Hang a bought underwater thruster beneath a boat's hull, at an angle. Two are needed a year, always submerged.

Datum: the keel's flat underside, 36 wide, directly over the middle of the thruster's duct.
- The thruster's axis passes 65 below the datum and rises 15° toward the bow.
- Its mounting shoe is 30 wide and 38 long, with its face 52 from the axis. It has four M4 threads, 8 deep, at 18 across by 26 along.
- The thruster reaches 66 ahead of the duct's middle and 47 behind it, along the axis.
- The keel has four M5 inserts, 10 deep, 9 either side of centre, 72 ahead and 54 aft.
- Thrust is 25 N, ahead or astern.
- The thruster must come off the boat with a straight hex key.

A wedge with screws at two angles would need several set-ups to machine. Two a year are simpler printed from nylon powder, and PA12 does not corrode.

A flange 146 × 35 and 9 thick lies against the keel. Under it a wedge forms the 15° face for the shoe, and at its heel the bracket is 19.7 deep.

The thruster is screwed on first. Its four M4 countersunk heads sink into the top, below the keel's face, with 10 mm of grip. M4 × 16 screws then enter the shoe by 6.

The flange runs past both ends of the thruster, so a straight key reaches the four M5 screws. Their heads sit in 12 mm counterbores on 5 mm of nylon. The rows are 126 apart, so 25 N at 65 below the keel pulls a row with only about 15 N, tilt included.

The part in build123d (millimetres):

```python
"""Thruster bracket. A flange under the keel, at z = 0, with a wedge that tilts the thruster. The heads of the shoe's screws are sunk in its top."""

from math import radians, tan
from build123d import *

SIDES = (1, -1)  # port, starboard
CLEAR = {2.5: 2.9, 3: 3.4, 4: 4.5, 5: 5.5, 6: 6.6}  # clearance holes
SINK = {4: 9.0, 5: 11.3}  # countersinks for ISO 10642
MOUNT_H = 52  # axis to mounting face
SHOE_L = 38
SHOE_PITCH = (18, 26)
AXIS_DROP = 65
AXIS_TILT = 15
BRACKET_W, BRACKET_T, BRACKET_SEAT, BRACKET_END, SHOE_GRIP = 35, 9, 5, 10, 10
BRACKET_ROWS, BRACKET_PITCH = (-72, 54), 18  # from the duct's middle: beyond the cones, where a straight key reaches


def around(centre, pitch_x, pitch_y):
    """The two or four holes of a pattern."""
    return sorted({(centre[0] + i * pitch_x / 2, centre[1] + j * pitch_y / 2) for i in SIDES for j in SIDES})


BRACKET_BOLTS = [p for y in BRACKET_ROWS for p in around((0, y), BRACKET_PITCH, 0)]
DUCT_MIDDLE = Location((0, 0, -AXIS_DROP), (-AXIS_TILT, 0, 0))  # from the keel; y runs aft along the axis
SHOE_FACE = DUCT_MIDDLE * Pos(Z=MOUNT_H)
SHOE_SCREWS = [SHOE_FACE * Pos(*p, SHOE_GRIP) for p in around((0, 0), *SHOE_PITCH)]

fore, aft = BRACKET_ROWS[0] - BRACKET_END, BRACKET_ROWS[1] + BRACKET_END
heel = (SHOE_FACE * Pos(Y=SHOE_L / 2)).position
rise = -BRACKET_T - heel.Z
with BuildPart() as bracket:
    with BuildSketch():
        with Locations((0, fore)):
            RectangleRounded(BRACKET_W, aft - fore, 8, align=(Align.CENTER, Align.MIN))
    extrude(amount=-BRACKET_T)
    with BuildSketch(Plane.YZ):
        Polygon((heel.Y - rise / tan(radians(AXIS_TILT)), -BRACKET_T), (heel.Y, heel.Z), (heel.Y + rise, -BRACKET_T), align=None)
    extrude(amount=BRACKET_W / 2, both=True)
    with Locations(*SHOE_SCREWS):
        CounterSinkHole(CLEAR[4] / 2, SINK[4] / 2, counter_sink_angle=90)
    with Locations(*[Location((*p, -BRACKET_T), (180, 0, 0)) for p in BRACKET_BOLTS]):
        CounterBoreHole(CLEAR[5] / 2, 6, BRACKET_T - BRACKET_SEAT, BRACKET_T)

result = bracket.part
```
